Please design a small idler for a flat belt, 20 mm wide and 2 mm thick, that presses a wire onto a drum. One machine has eight, so we need 320 a year.

Each idler turns on a hardened 8 mm stud. Take the stud's axis as datum, with z = 0 at the foot of its 25 mm shoulder, where a 1.6 mm nylon washer lies. The stud's head closes the other end. Two drawn-cup needle bearings, 8 × 12 × 10 mm, go between stud and idler.

The drum's surface passes 12.7 mm from the axis at the nearest place, and the belt has to fit between.

The belt runs at 550 mm/s and loads the idler with up to about 40 N. It must not climb off, as nobody sees it in service. It runs dry, inside closed covers.

At this number a bar-turned roller is the simplest: 303 cuts freely and doesn't rust without paint. Track and bearing seat are turned in one chucking, so they run true to each other and the belt isn't pulled to one side.

The track is 18 mm across, which leaves a 3 mm wall round the bearings. With the belt on it, the radius is 11 mm, 1.7 mm clear of the drum. At 550 mm/s it turns at under 600 rpm, and 40 N is little for two needle bearings.

Rims of 21 mm diameter at both ends keep the belt on. They are 1.2 mm wide and stand 1.5 mm high, lower than the belt's thickness. Between them are 20.8 mm, so the belt has 0.4 mm a side.

The length is 23.2 mm: with the washer that leaves 0.2 mm of end play under the stud's head. The bore is 11.97 mm for a press fit on the cups, with 0.3 mm lead-ins at both ends.

The part in CadQuery (millimetres):

```python
"""Belt roller; z = 0 is its end on the washer, 1.6 mm above the foot of the stud's shoulder."""

import cadquery as cq

NEEDLE = (8, 12, 10)
ROLLER_D = 18
ROLLER_L = 23.2
ROLLER_RIM = (21, 1.2)
CUP_GRIP = 0.03

NEEDLE_SEAT = NEEDLE[1] - CUP_GRIP

r, bore, rim, t = ROLLER_D / 2, NEEDLE_SEAT / 2, ROLLER_RIM[0] / 2, ROLLER_RIM[1]
roller = (
    cq.Workplane("XZ")
    .polyline([
        (bore + 0.3, 0), (rim, 0), (rim, t), (r, t),
        (r, ROLLER_L - t), (rim, ROLLER_L - t), (rim, ROLLER_L), (bore + 0.3, ROLLER_L),
        (bore, ROLLER_L - 0.3), (bore, 0.3),
    ])
    .close()
    .revolve(360, (0, 0), (0, 1))
)

result = roller
```
